First reduction wheel of a servo gearbox, driven by the motor's pinion. Heights are from the gearbox floor, on the wheel's own axis.

1. Driver: 9 teeth, module 0.3, 20 degrees, shift +0.35, at a centre distance of 8.55 mm; teeth from -0.1 to +1.9. Reduction about 5.3:1.
2. Load: 23 mN m on the driver at stall, which makes about 0.11 N m here. Speed up to 2,600 rpm, greased.
3. It must carry a hardened pinion of 13 teeth, module 0.3, shift +0.5. The pinion's teeth are shortened to 4.3 mm across from +0.25 up to a shoulder at +1.55, and that end enters from above.
4. The joint may not slip, and no key or screw fits.
5. Another wheel passes overhead at +1.8.
6. Quantity: 50,000 a year.

A 9-tooth driver at 8.55 mm calls for 48 teeth of module 0.3, with a shift of -0.35 to match. The wheel is 14.8 mm across.

Between floor and overhead wheel there is 1.8 mm. A thickness of 1.2 mm, with its top against the pinion's shoulder, leaves 0.35 mm below and 0.25 above.

The pinion's own teeth serve as the key. The wheel has a broached socket of the same toothed outline, 0.01 mm tight, countersunk on top so that the teeth find their places. A hard socket would not take that press fit on a hard pinion, so the wheel is used as tempered.

The mesh allows it: 23 / 1.35 = 17 N on the teeth. I estimate 1,100 MPa on the flanks, near the limit of tempered 42CrMo4, so stall life has to be tested. The wheel is turned, broached and hobbed, with no heat treatment afterwards to distort so thin a disc.

The part in build123d (millimetres):

```python
"""Wheel 1, drawn with its underside on Z = 0, which is 0.35 above the gearbox floor.

The levels in GEAR_1 count from the servo's bottom face; the gearbox floor is at 28.1 there.
"""

import functools
import math
from typing import NamedTuple
from build123d import *

PRESS = 0.01


class Teeth(NamedTuple):
    module: float
    count: int
    shift: float
    pressure: float = 20
    backlash: float = 0.02

    @property
    def pitch_r(self):
        return self.module * self.count / 2

    @property
    def tip_r(self):
        return self.pitch_r + self.module * (1 + self.shift)

    @property
    def root_r(self):
        return self.pitch_r - self.module * (1.25 - self.shift)


WHEEL_1 = Teeth(0.3, 48, -0.35, backlash=0.05)
PINION_1 = Teeth(0.3, 13, 0.5)


class CompoundGear(NamedTuple):
    """A wheel on the shortened teeth of its pinion: the levels of both, the spigot between them and its fit, and the bore."""
    wheel: Teeth
    pinion: Teeth
    wheel_z: tuple
    pinion_z: tuple
    shoulder_z: float
    spigot_d: float
    pilot_d: float
    tight: float
    bore: float
    pin_from_above: bool


CENTRE_PIN = (2.5, 15.8)
GEAR_1 = CompoundGear(WHEEL_1, PINION_1, (28.45, 29.65), (28.35, 31.25), 29.65, 4.3, 3.7, PRESS, CENTRE_PIN[0] + 0.03, True)
DOWN = (Align.CENTER, Align.CENTER, Align.MAX)


def polar(r, degrees):
    return (r * math.cos(math.radians(degrees)), r * math.sin(math.radians(degrees)))


def flank_angle(teeth, r, play=0):
    """Half of a tooth's angle at radius r; below the base circle the flank is radial."""
    a = math.radians(teeth.pressure)
    at_r = math.acos(min(1, teeth.pitch_r * math.cos(a) / r))
    thick = teeth.module * (math.pi / 2 + 2 * teeth.shift * math.tan(a)) - teeth.backlash + 2 * play
    return math.degrees(thick / (2 * teeth.pitch_r) + math.tan(a) - a - math.tan(at_r) + at_r)


@functools.cache
def toothed(teeth, inner=None, outer=None, play=0):
    """Sketch of involute teeth between two radii, with one tooth on +X; play thickens each flank."""
    inner, outer = inner or teeth.root_r, outer or teeth.tip_r
    start = max(inner, teeth.pitch_r * math.cos(math.radians(teeth.pressure)))
    radii = [start + (outer - start) * f for f in (0, 0.1, 0.35, 0.65, 1)]
    with BuildSketch(mode=Mode.PRIVATE) as tooth:
        with BuildLine():
            left = Spline([polar(r, flank_angle(teeth, r, play)) for r in radii])
            right = Spline([polar(r, -flank_angle(teeth, r, play)) for r in radii])
            ThreePointArc(left @ 1, (outer, 0), right @ 1)
            foot = flank_angle(teeth, start, play)
            Polyline(left @ 0, polar(inner * 0.8, foot), polar(inner * 0.8, -foot), right @ 0)
        make_face()
    with BuildSketch(mode=Mode.PRIVATE) as outline:
        Circle(inner)
        with PolarLocations(0, teeth.count):
            add(tooth.sketch.face() if tooth.sketch.face().normal_at().Z > 0 else -tooth.sketch.face())
    return outline.sketch


def socket(gear):
    """The toothed hole in a wheel, which takes the pinion's shortened teeth."""
    return toothed(gear.pinion, gear.pilot_d / 2, (gear.spigot_d - gear.tight) / 2, play=-gear.tight / 2)


def end_face(z, upper):
    """The plane from which a hole enters a piece at that level."""
    return Plane((0, 0, z), z_dir=(0, 0, 1 if upper else -1))


def socket_mouth(gear):
    return gear.spigot_d + 0.1


def socket_hole(gear):
    """The socket through a wheel, countersunk where the pinion enters, so that its teeth find their places."""
    high, upper = gear.wheel_z[1] - gear.wheel_z[0], gear.shoulder_z == gear.wheel_z[1]
    inner, mouth = gear.pilot_d / 2 - 0.1, socket_mouth(gear) / 2
    with BuildPart(mode=Mode.PRIVATE) as hole:
        extrude(socket(gear), high)
        with Locations(end_face(high * upper, upper)):
            Cone(inner, mouth, mouth - inner, align=DOWN)
    return hole.part


gear = GEAR_1

with BuildPart() as piece:
    extrude(toothed(gear.wheel), gear.wheel_z[1] - gear.wheel_z[0])
    add(socket_hole(gear), mode=Mode.SUBTRACT)

result = piece.part
```
